A toy car's wheel is driven by this gear at 200 rpm, with up to 0.078 N m and a 5 N side load at the middle of the hub. Distances run along its axis from the gearbox's middle plane.

- Driving pinion: 12 teeth, module 0.6, 20°, shifted +0.5, 11 mm away, ending at 7.9; the reduction is 2:1. A wheel beside it reaches up to 5.05.
- Gear below: thrust face at 5.25, 3.8 mm across.
- Housing: a bearing boss, 7.8 mm outside and 5.65 inside, from 6.75 to 9.9; the wall around it is at 8.2.
- Spindle to the other wheel: 2 mm steel, ending at 10.5, with a knurl 2.04 to 2.09 mm over its crests from 5.4 to 9.9. It must carry the full torque.
- Car wheel: bore 5.4 mm, flats 3.7 apart, 8 deep, starting at 10.3, with a 2.3 mm self-tapping screw.

Quantity: 2,000,000 a year.

Gear, journal and wheel seat are one acetal moulding, so torque to the near wheel crosses no joint. The 2:1 ratio gives 24 teeth, 2.6 mm wide.

The housing's boss would collide with a solid wheel. A recess 10.3 mm across leaves a 1.3 mm web, and the boss reaches in to bear on it. That lengthens the bearing without widening the gearbox, and the recess holds grease. Float is 0.1 mm on either face.

The spindle's bore is 1.98 mm, so the knurl's crests cut in and key it. It ends at 10.5 on a floor 1.8 mm thick, which stops the spindle; beyond that is the 1.9 mm hole for the wheel's screw. The flatted end is drafted, 5.4 mm halfway along, so the car's wheel slides on and then tightens.

The gate mark lies in a well 0.5 mm deep, outside the 3.8 mm thrust face, where it cannot rub.

The part in build123d (millimetres):

```python
"""Output gear: z runs along its axis from the wheel's underside, which lies 5.35 from the gearbox's middle plane."""

from functools import cache
from math import acos, cos, pi, radians, sin, tan
from build123d import *

PIN_DRAFT = 0.5
LEAD_IN = 0.3
SHAFT_D, SHAFT_FLATS, FLATS_L, SHAFT_TIP = 5.4, 3.7, 8, 18.3
WHEEL_SCREW_D, WHEEL_SCREW_DEPTH = 1.9, 6
JOURNAL_D = 5.5
JOURNAL_ROOT_R = 0.2
SPINDLE_L = 21
SPINDLE_KNURL_D = 2.08
STUB_PRESS = 0.1
LAST_MODULE = 0.6
PRESSURE_ANGLE = 20
THINNING = 0.06
ROOT_R = 0.15
OUTPUT_WHEEL = (24, 0, 15.6, 13, LAST_MODULE)
OUTPUT_LEVEL = 5.35
OUTPUT_W = 2.6
THRUST_HUB_D = 3.8
GATE_WELL_D, GATE_WELL_FLOOR_D, GATE_WELL_DEPTH = 1.8, 1.5, 0.5  # sinks the output gear's gate mark below its running face
WEB_T, RIM_T, WEB_R = 1.3, 1.35, 0.35
STUB_BORE_D = SPINDLE_KNURL_D - STUB_PRESS
GATE_WELL_X = (THRUST_HUB_D + GATE_WELL_D) / 2
UP = (Align.CENTER, Align.CENTER, Align.MIN)
DOWN = (Align.CENTER, Align.CENTER, Align.MAX)


def slope(angle):
    return tan(radians(angle))


def polar(radius, angle):
    return radius * cos(angle), radius * sin(angle)


def drafted_r(d, length):
    """The radius that a core pin or peg of diameter d has left after that length."""
    return d / 2 - length * slope(PIN_DRAFT)


def rims(part, radius, level=None):
    """The full circles of that radius on a part, at one level if it is given."""
    circles = [e for e in part.edges().filter_by(GeomType.CIRCLE) if e.is_closed and abs(e.radius - radius) < 0.001]
    return [e for e in circles if level is None or abs(e.arc_center.Z - level) < 0.001]


def root_radius(gear):
    return gear[3] / 2


def tip_radius(gear):
    return gear[2] / 2


@cache
def spur(gear):
    """The outline of an involute gear, with thinned teeth and rounded roots."""
    teeth, shift, _, _, module = gear
    pressure = radians(PRESSURE_ANGLE)
    base, root, tip = module * teeth / 2 * cos(pressure), root_radius(gear), tip_radius(gear)

    def half_angle(radius):
        roll = acos(min(1, base / radius))
        on_pitch = (pi / 2 + 2 * shift * tan(pressure) - THINNING / module) / teeth
        return on_pitch + (tan(pressure) - pressure) - (tan(roll) - roll)

    start = max(base, root + ROOT_R * 1.2)
    radii = [start + (tip - start) * (k / 5) ** 1.5 for k in range(6)]
    with BuildSketch() as tooth:
        with BuildLine():
            flank = Spline([polar(r, half_angle(r)) for r in radii])
            Line((0, 0), flank @ 0)
            mirror(about=Plane.XZ)
            ThreePointArc(flank @ 1, (tip, 0), polar(tip, -half_angle(tip)))
        make_face()
    with BuildSketch() as outline:
        Circle(root)
        with PolarLocations(0, teeth):
            add(tooth.sketch)
        fillet([v for v in outline.vertices() if abs(Vector(v).length - root) < 0.001], ROOT_R)
    return outline.sketch


def wheel_end(start, tip):
    """The straight journal from start, and the flatted end with the wheel screw's hole. The end is drafted: 5.4 halfway along the flats, 3.7 at their shoulder."""
    shoulder = tip - FLATS_L
    with BuildPart() as end:
        with Locations((0, 0, shoulder)):
            Cylinder(JOURNAL_D / 2, shoulder - start, align=DOWN)
            Cone(JOURNAL_D / 2, SHAFT_D - JOURNAL_D / 2, FLATS_L, align=UP)
        with BuildSketch(Plane.YZ):
            Polygon((SHAFT_FLATS / 2, shoulder), (SHAFT_D, shoulder), (SHAFT_D, tip), (drafted_r(SHAFT_FLATS, FLATS_L), tip), align=None)
            mirror(about=Plane.YZ)
        extrude(amount=SHAFT_D, both=True, mode=Mode.SUBTRACT)
        chamfer(end.edges().group_by(Axis.Z)[-1], LEAD_IN)
        with Locations((0, 0, tip)):
            Cone(drafted_r(WHEEL_SCREW_D, WHEEL_SCREW_DEPTH), WHEEL_SCREW_D / 2, WHEEL_SCREW_DEPTH, align=DOWN, mode=Mode.SUBTRACT)
    return end.part


@cache
def make_output_gear():
    with BuildPart() as gear:
        with BuildSketch():
            add(spur(OUTPUT_WHEEL), rotation=180 / OUTPUT_WHEEL[0])  # a gap in line with the flats
        extrude(amount=OUTPUT_W)
        # the recess inside the rim takes the cover's bearing boss and a store of grease
        with Locations((0, 0, WEB_T)):
            Cylinder(root_radius(OUTPUT_WHEEL) - RIM_T, OUTPUT_W, align=UP, mode=Mode.SUBTRACT)
        fillet(rims(gear, root_radius(OUTPUT_WHEEL) - RIM_T, WEB_T), WEB_R)
        add(wheel_end(WEB_T, SHAFT_TIP - OUTPUT_LEVEL))
        fillet(rims(gear, JOURNAL_D / 2, WEB_T), JOURNAL_ROOT_R)
        # the bore ends where the flats begin; its floor, 1.8 thick, stops the spindle
        Cylinder(STUB_BORE_D / 2, SPINDLE_L / 2 - OUTPUT_LEVEL, align=UP, mode=Mode.SUBTRACT)
        chamfer(rims(gear, STUB_BORE_D / 2, 0), LEAD_IN)
        with Locations((GATE_WELL_X, 0)):
            Cone(GATE_WELL_D / 2, GATE_WELL_FLOOR_D / 2, GATE_WELL_DEPTH, align=UP, mode=Mode.SUBTRACT)
    return gear.part


result = make_output_gear()
```
